This cover closes a robot pillar's back and passes up to 1.5 N m to the next pillar. From the hip line on its outer face (x across, y up), the opening is 59.6x62.1 mm, centred on y -2.75, with M2 threads 2.4 mm deep at x ±26, y -30 and 24.5, and an 8x4 mm tab at x 14, y -33.5; behind it a 36 mm wide servo lies 12 mm deep, shifts 4.2 mm in fitting, and has M2.5 threads in its top at x ±15.5, y 11.25, 16 mm deep; a rack 6.5 mm deep at x -20.2 to -27.4 pushes back with 45 N at y -24. Outside, a 21 mm hub with 8 mm pilot takes four M2 screws on the x and y axes and, midway between them, four 1.5 mm dowels that enter the cover by 4.2 mm, all on a 16 mm circle; above it pass the trunk lead's 12.8x5.4 mm socket and then the hub's 11 mm wide tongue, to which the lead is tied; a 3 mm stop pin stands out 2.3 mm at y -29.3; fifteen yearly.

The skin is only 0.8 mm thick, so ribs do the work. Beams 1.6 mm wide lead the hub's moment from a ring round the hip line to two cheeks. They are 7.8 mm deep, which is the servo's 12 mm less the 4.2 mm it needs in fitting. Ledges on the cheeks reach over the servo's top and hold its rear by two screws; they are 3 mm thick, and 4.2 mm under the screws.

A 5 mm long pad stands 0.3 mm behind the rack and takes its 45 N. Four dowel holes carry the torque at 47 N each. A rounded slot of 13.8 x 6.5 mm passes the socket, which then lies on the middle of the ledge and is tied there. A boss grips the stop pin, and a notch for the tab prevents wrong fitting. I print it solid in ABS on its outer face, so that beams and cheeks bend along the layers, and drill the dowel and pin holes.

The model, in build123d:

```python
"""Hip cover. Through the hub it is doweled and screwed to the next pillar's servo horn. Beams lead the hub's moment to the cheeks, and to the servo on its ledge.
The solid has the brief's x and y, and lies under its outer face at z = 0. The constants count in the pillar: X along the hip line,
with the outer face at 26, Y across, Z up."""

import math
from build123d import *

PLAY = 0.3  # on a pilot's diameter
SEAT_PLAY = 0.2  # beside a bought part
LEAD_IN = 0.4
RIB_T = 1.6
M2_CLEAR = 2.4
M25_CLEAR = 2.8
M2_CBORE_D = 4.2
M2_CSK_D = 4.7
DOWEL_D, DOWEL_PLAY = 1.5, 0.4  # ISO 2338 m6, a push fit in horn, hub and cover, and shut in at both ends
SERVO_SIDE = 36
SERVO_NOSE = 11.25  # from each axis to the end next to it
AXIS_OFFSET = 24  # from the hip axis to the slide axis
SERVO_FRONT = -22
SERVO_BACK = SERVO_FRONT + SERVO_SIDE
SERVO_TOP = SERVO_NOSE
SERVO_SCREW_PITCH = 31
SERVO_SCREW_Y = (SERVO_SCREW_PITCH / 2, -SERVO_SCREW_PITCH / 2)
TOP_SCREW_X = 10
HORN_PROUD = 2
HORN_BOSS_H = 2
HORN_PCD = 16
HORN_PIN_L = 3
HORN_FACE = SERVO_FRONT - HORN_PROUD
SERVO_SHIFT = HORN_PROUD + HORN_BOSS_H + SEAT_PLAY  # it goes along the housing so far behind its seat
HOUSING_W = 52
FRONT = -HOUSING_W / 2
BACK = HOUSING_W / 2
WALL = 1
HORN_HOLE_D = 21.5
LUG_T = 6  # the cover's screws end 0.9 inside these lugs
GUARD_GAP = 0.5
CHEEK_Y = SERVO_SIDE / 2 + SEAT_PLAY
PINION_W = 7.4
PINION_Y = SERVO_SIDE / 2 + HORN_PROUD
RACK_OUT = PINION_Y + PINION_W
RACK_BACK = BACK - LUG_T - GUARD_GAP
RING_T = 2.5
END_PLAY = 0.3  # a printed running fit, beside the thrust ring that lies between the pillars
HIP_GAP = RING_T + END_PLAY
HUB_D = HORN_HOLE_D - 0.5
PILOT_D = 8
HUB_T = HIP_GAP + HORN_FACE - FRONT
HIP_DOWEL_L = 12
COVER_DOWEL_DEPTH = HIP_DOWEL_L - HORN_PIN_L - HUB_T + DOWEL_PLAY
STOP_PIN_D, STOP_PIN_L, STOP_PIN_GRIP, STOP_R, STOP_H = 3, 8, 0.05, 29.3, HIP_GAP - 0.5
COVER_SCREW_Y, COVER_SCREW_Z, COVER_EDGE = 26, (-30, 24.5), 3.5  # clear of the next pillar with the hip at 42 degrees, two each way
COVER_SCREWS = [(way * COVER_SCREW_Y, z) for z in COVER_SCREW_Z for way in (1, -1)]
COVER_W, COVER_L, COVER_MID = 2 * (COVER_SCREW_Y + COVER_EDGE), COVER_SCREW_Z[1] - COVER_SCREW_Z[0] + 2 * COVER_EDGE, sum(COVER_SCREW_Z) / 2
COVER_SKIN, COVER_EAR_T = 0.8, 2.4
COVER_T = 5
KEY_AT, KEY_SIZE = (14, COVER_MID - COVER_L / 2), (8, 4)  # a tab of the housing in a notch: a cover fits one way only
FRAME_H = BACK - SERVO_BACK - SERVO_SHIFT
YOKE_H, YOKE_L = BACK - RACK_BACK - PLAY, 5  # a greased pad behind the mesh takes the pinion's side force off the rack
LEDGE_T, LEDGE_X, LEDGE_FOOT = 3, 5.5, 3  # the ledge from which the servo's rear hangs
LEDGE_PAD_T, LEDGE_PAD_Y = 4.2, 11.5  # it is thicker under the screws
HIP_WALL, BEAM_Z, PIN_BOSS_D = 5.8, (-6, 4), 6.4
GUSSET_T = 3  # beside the lead's way, where the hub's moment goes to the ledge
MR30_W = 12.8
MR30_T = 5.4
MR30_SOCKET_L = 8
TRUNK_X, TRUNK_Z = 12, SERVO_TOP + LEDGE_T + MR30_T / 2  # the back of the trunk's socket, on the ledge
PASS_W, PASS_T, PASS_R = MR30_W + 1, 6.5, 1.5  # a hole that passes the socket
PASS_Z = HUB_D / 2 - SEAT_PLAY  # the lower edge of that in a hip cover
TIE_W = 2.5
TIE_T = 1
SOCKET_TIE_X = TRUNK_X - MR30_SOCKET_L / 2 + 0.5
DOWN = (Align.CENTER, Align.CENTER, Align.MAX)


def prism(plane, points, start, end, mode=Mode.ADD):
    """A polygon on the plane, drawn out along its normal from start to end."""
    with BuildSketch(plane.offset(start)) as outline:
        with BuildLine():
            Polyline(*points, close=True)
        make_face()
    extrude(outline.sketch, amount=end - start, dir=plane.z_dir, mode=mode)


def cover_plate():
    """The cover without its hip: the skin under z = 0, with Y along the pillar, an ear for each screw, the rack's yoke, and two cheeks
    with the ledges that hold the servo's rear, close to where the rack pulls."""
    low, high = COVER_SCREW_Z
    reach, top = BACK - LEDGE_X, SERVO_TOP + LEDGE_PAD_T
    with BuildPart() as plate:
        with Locations((0, COVER_MID)):
            Box(COVER_W, COVER_L, COVER_SKIN, align=DOWN)
        for y, z in COVER_SCREWS:
            with Locations((y - math.copysign(RIB_T, y), z - math.copysign(RIB_T / 2, z))):
                Box(2 * (COVER_EDGE + RIB_T), 2 * COVER_EDGE + RIB_T, COVER_T, align=DOWN)
        for way in (1, -1):
            prism(Plane.YZ, [(low - COVER_EDGE, 0), (low - COVER_EDGE, -COVER_T), (low, -FRAME_H), (SERVO_TOP - LEDGE_FOOT, -reach), (top, -reach), (high + COVER_EDGE, -COVER_T), (high + COVER_EDGE, 0)], way * CHEEK_Y, way * (CHEEK_Y + RIB_T))
            for inner, thick in ((PASS_W / 2, LEDGE_T), (LEDGE_PAD_Y, LEDGE_PAD_T)):
                prism(Plane.XZ, [(way * inner, 0), (way * inner, -reach), (way * CHEEK_Y, -reach), (way * CHEEK_Y, 0)], -SERVO_TOP, -SERVO_TOP - thick)
        near, far = -AXIS_OFFSET - YOKE_L / 2, -AXIS_OFFSET + YOKE_L / 2
        prism(Plane.YZ, [(near, 0), (near, LEAD_IN - YOKE_H), (near + LEAD_IN, -YOKE_H), (far - LEAD_IN, -YOKE_H), (far, LEAD_IN - YOKE_H), (far, 0)], -CHEEK_Y, -RACK_OUT)
        with Locations((0, 0, -COVER_EAR_T)), Locations(*COVER_SCREWS):  # pockets for the housing's lugs
            Box(2 * COVER_EDGE, 2 * COVER_EDGE, COVER_T, align=DOWN, mode=Mode.SUBTRACT)
        chamfer(plate.faces().sort_by(Axis.Z)[-1].edges(), LEAD_IN)
        with Locations(KEY_AT):
            Box(KEY_SIZE[0] + 2 * PLAY, KEY_SIZE[1] + 2 * PLAY, COVER_SKIN, align=DOWN, mode=Mode.SUBTRACT)
        with Locations(*COVER_SCREWS):
            CounterSinkHole(M2_CLEAR / 2, M2_CSK_D / 2, COVER_EAR_T, 90)
        with Locations(*[Plane((y, top, TOP_SCREW_X - BACK), z_dir=(0, 1, 0)) for y in SERVO_SCREW_Y]):
            Hole(M25_CLEAR / 2, LEDGE_PAD_T)
    return plate.part


low, high = COVER_SCREW_Z
top = SERVO_TOP + LEDGE_T
with BuildPart() as cover:
    add(cover_plate())
    with BuildSketch():
        with Locations((0, COVER_MID)), GridLocations(PASS_W + RIB_T, 1, 2, 1):
            Rectangle(RIB_T, high - low)
        with Locations(*[(0, z) for z in (low, *BEAM_Z, high)]):
            Rectangle(2 * CHEEK_Y, RIB_T)
        Circle(HUB_D / 2 + WALL)
        with Locations((0, -STOP_R)):
            Circle(PIN_BOSS_D / 2)
    extrude(amount=-FRAME_H)
    # the ledge goes on across the middle; the trunk's socket lies on it, against two gussets
    with Locations((0, SERVO_TOP, TRUNK_X - BACK)):
        Box(PASS_W, LEDGE_T, TRUNK_X - LEDGE_X, align=(Align.CENTER, Align.MIN, Align.MAX))
    for way in (1, -1):
        prism(Plane.YZ, [(high, -FRAME_H), (top + MR30_T, TRUNK_X - BACK), (SERVO_TOP, TRUNK_X - BACK), (SERVO_TOP, -FRAME_H)], way * PASS_W / 2, way * (PASS_W / 2 + RIB_T))
        prism(Plane.YZ, [(top, 0), (top, TRUNK_X - BACK), (SERVO_TOP, TRUNK_X - BACK), (SERVO_TOP, -FRAME_H), (BEAM_Z[1], -FRAME_H), (BEAM_Z[1], 0)], way * PASS_W / 2, way * (PASS_W / 2 + GUSSET_T))
        prism(Plane.XZ, [(way * PASS_W / 2, TRUNK_X - BACK), (way * (MR30_W / 2 - WALL), TRUNK_X - BACK), (way * PASS_W / 2, TRUNK_X - BACK + RIB_T)], -SERVO_TOP, -TRUNK_Z)
    with Locations((0, SERVO_TOP, SOCKET_TIE_X - BACK)):  # the way of its tie
        with Locations((0, 0, (TIE_W + PLAY) / 2)):
            Box(MR30_W + 2 * (TIE_T + PLAY), 2 * (TIE_T + PLAY), TRUNK_X - LEDGE_X, align=DOWN, mode=Mode.SUBTRACT)
        with GridLocations(MR30_W + TIE_T + PLAY, 1, 2, 1):
            Box(TIE_T + PLAY, 2 * LEDGE_T, TIE_W + PLAY, mode=Mode.SUBTRACT)
    # the way in for the socket and the hub's tongue, with its edge broken on the outer face, where the lead winds round the hub
    for flare, depth, taper in ((0, FRAME_H, 0), (LEAD_IN, LEAD_IN, 45)):
        with BuildSketch():
            with Locations((0, PASS_Z + PASS_T / 2)):
                RectangleRounded(PASS_W + 2 * flare, PASS_T + 2 * flare, PASS_R + flare)
        extrude(amount=-depth, taper=taper, mode=Mode.SUBTRACT)
    CounterSinkHole((PILOT_D + PLAY) / 2, (PILOT_D + PLAY) / 2 + LEAD_IN, FRAME_H, 90)
    with Locations(Pos(0, 0, -FRAME_H) * Rot(180, 0, 0)), PolarLocations(HORN_PCD / 2, 4):
        CounterBoreHole(M2_CLEAR / 2, M2_CBORE_D / 2, FRAME_H - HIP_WALL)
    with Locations((0, HORN_PCD / 2, -HIP_WALL)):  # the upper counterbore opens into the lead's way
        Box(M2_CBORE_D, M2_CBORE_D, FRAME_H - HIP_WALL, align=(Align.CENTER, Align.MIN, Align.MAX), mode=Mode.SUBTRACT)
    with PolarLocations(HORN_PCD / 2, 4, 45):
        CounterSinkHole(DOWEL_D / 2, DOWEL_D / 2 + LEAD_IN, COVER_DOWEL_DEPTH, 90)
    with Locations((0, -STOP_R)):
        Hole((STOP_PIN_D - STOP_PIN_GRIP) / 2, STOP_PIN_L - STOP_H)

result = cover.part
```
